- Holds the reducer that lifts a telescopic arm, and braces the arm's upright saddle against its deck.
- Datum: the line where the deck's top meets the saddle's front face, in the plane of the reducer's mounting face. Forward, up and inward (toward the arm) are positive.
- Reducer: 60 mm square, axis 76 forward and 42 up; pilot 40 mm, 3 mm long; four M5 on a 52 mm circle. It must shift 0.4 mm fore and aft each way to set its gear play.
- Pinion hub: 26 mm, passing inward through this part.
- Rack: its near side moves past 22 mm inward.
- Deck: M6 clearance holes at 33 and 104 forward, 8 inward.
- Saddle: 56 mm high; M8 clearance holes at 14 and 42 up, 8 inward.
- Load: 1,140 N vertically at the pinion's teeth, 53.5 forward, and with it 415 N forward, as the teeth push apart; motor and reducer weigh 2.6 kg.
- 150 a year.

Stiffness between pinion and rack keeps the gear play as set, so one solid plate stands on the deck and against the saddle. It is milled from 6061-T6 and anodised.

It is 16 mm thick. That puts the M8 threads in the middle of its rear edge with 4 mm on each side, and leaves 6 mm to the passing rack.

The outline follows what it holds. At the saddle it is 56 mm high, as the saddle is. It then rises to 76 mm, 4 mm over the reducer, and ends 112 mm forward, 6 mm beyond it. The peak thrust acts at the teeth, 22.5 mm behind the reducer's axis, and so has a lever of 53.5 mm to the saddle, about 61 N m. The teeth's push forward, 42 mm over the deck, adds 17 N m, and the deck and saddle screws share the 78 N m.

The pilot sits in a slot 3.5 mm deep, 40.1 mm wide and 40.9 mm long. Its flanks guide the reducer toward the rack, and wide 5.8 mm screw holes let it move. A 32 mm hole clears the hub by 3 mm.

The model, in FreeCAD:

```python
"""Runner drive cheek, about the brief's datum; forward is -Y here, and inward is -X."""

import math
import FreeCAD as App
import Part
from FreeCAD import Vector

RIGHT, BACK, DOWN = Vector(1, 0, 0), Vector(0, 1, 0), Vector(0, 0, -1)
PITCH = {6: 1, 8: 1.25}
WIDE_CLEARANCE = {5: 5.8}
SCREW_LENGTHS = (6, 8, 10, 12, 16, 20, 25, 30, 35, 40, 45, 50, 55, 60, 65, 70, 80, 90, 100, 110, 120, 130, 140)
DECK_THICK = 16
PLATE = 16
SADDLE = 25
MESH_SET = 0.4
LIFT_PINION_Z = 86
SADDLE_TOP = 100

# servo reducer, with the pinion and rack that go with it
size = 60
pilot = 40
bolts = (5, 52)  # thread, circle
module = 1.5
teeth = 30
hub = 26
rack_height = 17
radius = module * teeth / 2

PILOT_SEAT = 3.5
HUB_ROOM = 6

# slide with its two-stage telescope
block_height = 24  # over the rail's foot
first_depth = 50
second_depth = 50
head = 10
rack_y = 95  # the rack's back
head_y = second_depth / 2 + head
stage_y = head_y + block_height + first_depth / 2
saddle_y = 2 * stage_y - head_y
pinion_y = rack_y - rack_height + module - radius

DECK_Z = 28
DECK_TOP = DECK_Z + DECK_THICK


def about(size, middle=0):
    return middle - size / 2, middle + size / 2


def drill(shape, points, way, d, depth):
    """Holes from points on a face that looks along way."""
    return shape.cut([Part.makeCylinder(d / 2, depth, p, way * -1) for p in points])


def tap(shape, points, way, m, depth):
    """A blind thread has three pitches of core hole under it."""
    shape = drill(shape, points, way, m, depth)
    return drill(shape, points, way, round(m - PITCH[m] + 0.01, 1), depth + 3 * PITCH[m])


def thread_depth(m, grip, reach, sunk):
    length = max(n for n in SCREW_LENGTHS if n <= grip - sunk + reach + 1e-6)
    return math.ceil(length - grip + sunk + 2 * PITCH[m])


def reducer_seat(shape, place, grip):
    """For a reducer whose face lies at place: the flanks of a short slot guide its pilot toward the rack, and four screws lock it there."""
    r = (pilot + 0.1) / 2
    a, b = place + Vector(0, -MESH_SET, -r), place + Vector(0, MESH_SET, -r)
    c, d = place + Vector(0, MESH_SET, r), place + Vector(0, -MESH_SET, r)
    slot = Part.Wire([
        Part.LineSegment(a, b).toShape(),
        Part.Arc(b, place + Vector(0, MESH_SET + r, 0), c).toShape(),
        Part.LineSegment(c, d).toShape(),
        Part.Arc(d, place + Vector(0, -MESH_SET - r, 0), a).toShape(),
    ])
    shape = shape.cut(Part.Face(slot).extrude(Vector(-PILOT_SEAT, 0, 0)))
    shape = drill(shape, [place], RIGHT, hub + HUB_ROOM, grip)
    m, circle = bolts
    side = circle / math.sqrt(2)
    points = [place + Vector(0, y, z) for y in about(side) for z in about(side)]
    return drill(shape, points, RIGHT, WIDE_CLEARANCE[m], grip)


top = SADDLE_TOP - DECK_TOP
seat = Vector(0, pinion_y - saddle_y, LIFT_PINION_Z - DECK_TOP)
front, back = about(size + 12, seat.y)
height = seat.z + size / 2 + 4

corners = [(0, 0), (0, top), (back, height), (front, height), (front, 0), (0, 0)]
profile = Part.makePolygon([Vector(-PLATE, y, z) for y, z in corners])
part = Part.Face(profile).extrude(Vector(PLATE, 0, 0))
upper_corners = [e for e in part.Edges
                 if abs(e.CenterOfMass.z - height) < 1e-6 and abs(e.CenterOfMass.x + PLATE / 2) < 1e-6]
part = part.makeFillet(10, upper_corners)

part = reducer_seat(part, seat, PLATE)

foot_points = [Vector(-PLATE / 2, -y, 0) for y in (33, saddle_y - pinion_y + size / 2 - 2)]
part = tap(part, foot_points, DOWN, 6, thread_depth(6, DECK_THICK, 12, 7))

back_points = [Vector(-PLATE / 2, 0, z) for z in (14, 42)]
part = tap(part, back_points, BACK, 8, thread_depth(8, SADDLE, 14, 9))

result = part
Part.show(result)
```
